- This piece is the turning deck under a robot's arm. It joins the shoulder's two side plates to the slewing bearing.
- Datum: slewing axis at x = y = 0; heights are above the floor.
- Below: bearing bore 40 mm, z = 100 to 110; O-ring for a 50 mm shaft above it; fixed base with its top at z = 112. A clamping hub, whose spigot fills the bearing's bore up to z = 101.5, takes six M4 screws on a 31 mm circle from below.
- Slip ring: its fixed body, 20 mm across, reaches up to z = 107.8. Its rotor rises through the middle to z = 118.2 and is driven by a 21 mm sleeve. The leads must leave toward +x under the shoulder.
- Above, feet at z = 119: M5 screws at (±29, -13), (±29, -26) and (±26, 42.5); 5 mm dowels at (±19, -22).
- Circuit board: underside at z = 122, screws at (44, -70) and (72, -16).
- Two covers: 2.9 mm tapping screws from below at (-35, -72), (33, -73), (-24, 59) and (63, 30).
- Load: 59 N m tilting, 92 N m peak.
- Nearest obstacle: the front wheels' inner faces, 121 mm from the axis; higher up, their tracks stand at 118 mm. Outdoors; 200 a year.

All of the arm's moment passes from the feet into a 40 mm spindle, so deck and spindle are one piece of 7075-T6. It is milled from the spindle's side first, then from the deck.

The deck is 6.5 mm thick under the feet and 3 mm where it only carries covers and the board. Its low face clears the fixed base by 0.5 mm. The spindle steps from 40 mm in the bearing to 50 mm for the O-ring, and the step rests on the inner ring. At the 92 N m peak the worst M4 screw sees about 4 × 92 / (6 × 0.031) = 2,000 N.

A 21 mm bore takes the slip ring's rotor and sleeve. From it a groove 10.4 mm wide and 5.5 mm deep leads the wires out to x = 50, under the shoulder. A shallow rebate round the groove takes a thin cover. Two posts lift the board 3 mm. The farthest corner lies within 113 mm of the axis, so the deck turns freely.

CAD program (build123d, mm):

```python
"""Turret."""

import math
from build123d import *

PX = (1, 0, 0)
PY = (0, 1, 0)
PZ = (0, 0, 1)
NZ = (0, 0, -1)
HANGING = (Align.CENTER, Align.CENTER, Align.MAX)
BOTH = (-1, 1)
PITCH = {2: 0.4, 2.5: 0.45, 3: 0.5, 4: 0.7, 5: 0.8, 6: 1, 10: 1.5}
CLEARANCE = {2: 2.4, 2.5: 2.9, 3: 3.4, 4: 4.5, 5: 5.5, 6: 6.6}
SUNK_HEAD = 2.24
LEAD_IN = 0.4
PRESS = 0.02
TURRET_Z = (112.5, 116, 119)
TURRET_BEARING_Z = 100
TURRET_PCD = 31
SPINDLE_BORE = 21
GROOVE_END, GROOVE_W, GROOVE_DEPTH, GROOVE_COVER_T = 45, 10.4, 5.5, 0.3  # the way of the slip ring's leads under the shoulder
TURRET_HUB = (90, [(44.8, 91), (43, 98), (48, 100), (39.98, 101.5)], [(39, 94.5), (22, 101.5)])
TURRET_X, TURRET_Y = (-42, 81), (-79, 65)
FOOT_SPOTS, FOOT_DOWELS, CHEEK_SPOTS = [(a * 29, y) for a in BOTH for y in (-13, -26)], [(-19, -22), (19, -22)], [(-26, 42.5), (26, 42.5)]
SHOULDER_BOARD_AT = (58, -43, 122)
SHOULDER_BOARD_HOLES = [(-14, -27), (14, 27)]
POD_FEET, CHEEK_FEET = [(-35, -72), (33, -73)], [(-24, 59), (63, 30)]


def polar(radius, angle, centre=(0, 0)):
    return centre[0] + radius * math.cos(math.radians(angle)), centre[1] + radius * math.sin(math.radians(angle))


def ring_of(pcd, count, start=0, centre=(0, 0)):
    return [polar(pcd / 2, start + k * 360 / count, centre) for k in range(count)]


def level(z):
    return Plane.XY.offset(z)


def mouths(out, at, spots):
    """Hole mouths on the face that looks along out; spots are the other two coordinates."""
    axis = [abs(v) for v in out].index(1)
    return [Location(Plane((*spot[:axis], at, *spot[axis:]), x_dir=PY if axis == 0 else PX, z_dir=out)) for spot in spots]


def sunk(places, depth):
    return [place * Pos(0, 0, -depth) for place in places]


def drill(places, d, depth, start=0):
    with Locations(*sunk(places, start)):
        Cylinder(d / 2, depth, align=HANGING, mode=Mode.SUBTRACT)


def post(places, d, height):
    with Locations(*places):
        Cylinder(d / 2, height, align=HANGING)


def tap(places, d, depth, start=0):
    """Blind thread, drilled two pitches deeper."""
    drill(places, d, depth, start)
    drill(places, d - PITCH[d], depth + 2 * PITCH[d], start)


def funnel(places, d, width, start=0):
    with Locations(*sunk(places, start)):
        Cone(d / 2, d / 2 + width, width, align=HANGING, mode=Mode.SUBTRACT)


def countersink(places, d, depth):
    drill(places, CLEARANCE[d], depth)
    funnel(places, CLEARANCE[d], (SUNK_HEAD * d - CLEARANCE[d]) / 2)


def outline(*corners):
    """A closed outline; a corner is (x, y) or (x, y, radius)."""
    points = [corner[:2] for corner in corners]
    if sum(a[0] * b[1] - a[1] * b[0] for a, b in zip(points, points[1:] + points[:1])) < 0:
        points.reverse()
    with BuildSketch() as shape:
        Polygon(*points, align=None)
        for corner in corners:
            if len(corner) > 2:
                fillet(shape.vertices().sort_by_distance((*corner[:2], 0))[0], corner[2])
    return shape.sketch


def panel(x0, x1, y0, y1, radius):
    return outline((x0, y0, radius), (x1, y0, radius), (x1, y1, radius), (x0, y1, radius))


def wrapped(*discs):
    """The outline of a band round discs (x, y, radius), given anticlockwise."""
    pairs = list(zip(discs, discs[1:] + discs[:1]))
    normals = [math.degrees(math.atan2(b[1] - a[1], b[0] - a[0]) - math.acos((a[2] - b[2]) / math.dist(a[:2], b[:2]))) for a, b in pairs]
    with BuildSketch() as shape:
        with BuildLine():
            for k, (a, b) in enumerate(pairs):
                CenterArc(a[:2], a[2], normals[k - 1], (normals[k] - normals[k - 1]) % 360)
                Line(polar(a[2], normals[k], a), polar(b[2], normals[k], b))
        make_face()
    return shape.sketch


def half_section(steps):
    """The corners (radius, z) of a turned piece, with a lead-in on every convex edge that has room for it."""
    start, outside, bore = steps
    sides = []
    for side in (outside, bore or [(0, outside[-1][1])]):
        ends = [start] + [z for _, z in side]
        sides.append([(d / 2, z) for k, (d, _) in enumerate(side) for z in ends[k:k + 2]])
    corners, points = sides[0] + sides[1][::-1], []
    for a, b, c in zip(corners[-1:] + corners, corners, corners[1:] + corners[:1]):
        convex = (b[0] - a[0]) * (c[1] - b[1]) > (b[1] - a[1]) * (c[0] - b[0])
        if convex and b[0] and min(math.dist(a, b), math.dist(b, c)) > 2 * LEAD_IN:
            points += [tuple(q + (p - q) * LEAD_IN / math.dist(end, b) for p, q in zip(end, b)) for end in (a, c)]
        else:
            points.append(b)
    return points


def section_of(*corners):
    return Plane.XZ * outline(*corners)


def turned(steps):
    return section_of(*half_section(steps))


def within(frame, places):
    return [frame * place for place in places]


def slot_between(x0, x1, width):
    with BuildSketch() as slot:
        SlotCenterPoint(((x0 + x1) / 2, 0), (x1, 0), width)
    return slot.sketch


def groove_rebate(play=0):
    return wrapped((0, 0, 14 - play), (35, 0, 8.5 - play))


(x0, x1), (y0, y1), (low, under, top) = TURRET_X, TURRET_Y, TURRET_Z
end = TURRET_HUB[1][-1][1] + 0.1
bosses = within(Pos(SHOULDER_BOARD_AT), mouths(PZ, 0, SHOULDER_BOARD_HOLES))
with BuildPart() as turret:
    extrude(level(under) * outline((x0, y0, 6), (x1, y0, 10), (x1, 0, 10), (68, y1, 8), (x0, y1, 6)), top - under)
    extrude(level(low) * panel(-37, 52, -34, 50, 6), under - low)
    revolve(turned((end, [(40, TURRET_BEARING_Z + 10), (50, under)], [])), Axis.Z)
    drill(mouths(PZ, top, [(0, 0)]), SPINDLE_BORE, top - end)
    extrude(level(top) * slot_between(0, GROOVE_END, GROOVE_W), -GROOVE_DEPTH, mode=Mode.SUBTRACT)
    extrude(level(top) * groove_rebate(), -GROOVE_COVER_T, mode=Mode.SUBTRACT)
    tap(mouths(NZ, end, ring_of(TURRET_PCD, 6, 30)), 4, 10.2)
    countersink(mouths(NZ, low, FOOT_SPOTS + CHEEK_SPOTS), 5, top - low)
    drill(mouths(PZ, top, FOOT_DOWELS), 5 - PRESS, top - low)
    post(bosses, 7, SHOULDER_BOARD_AT[2] - top)
    drill(bosses, 3, SHOULDER_BOARD_AT[2] - under)
    drill(mouths(PZ, top, POD_FEET + CHEEK_FEET), CLEARANCE[3], top - under)

result = turret.part
```
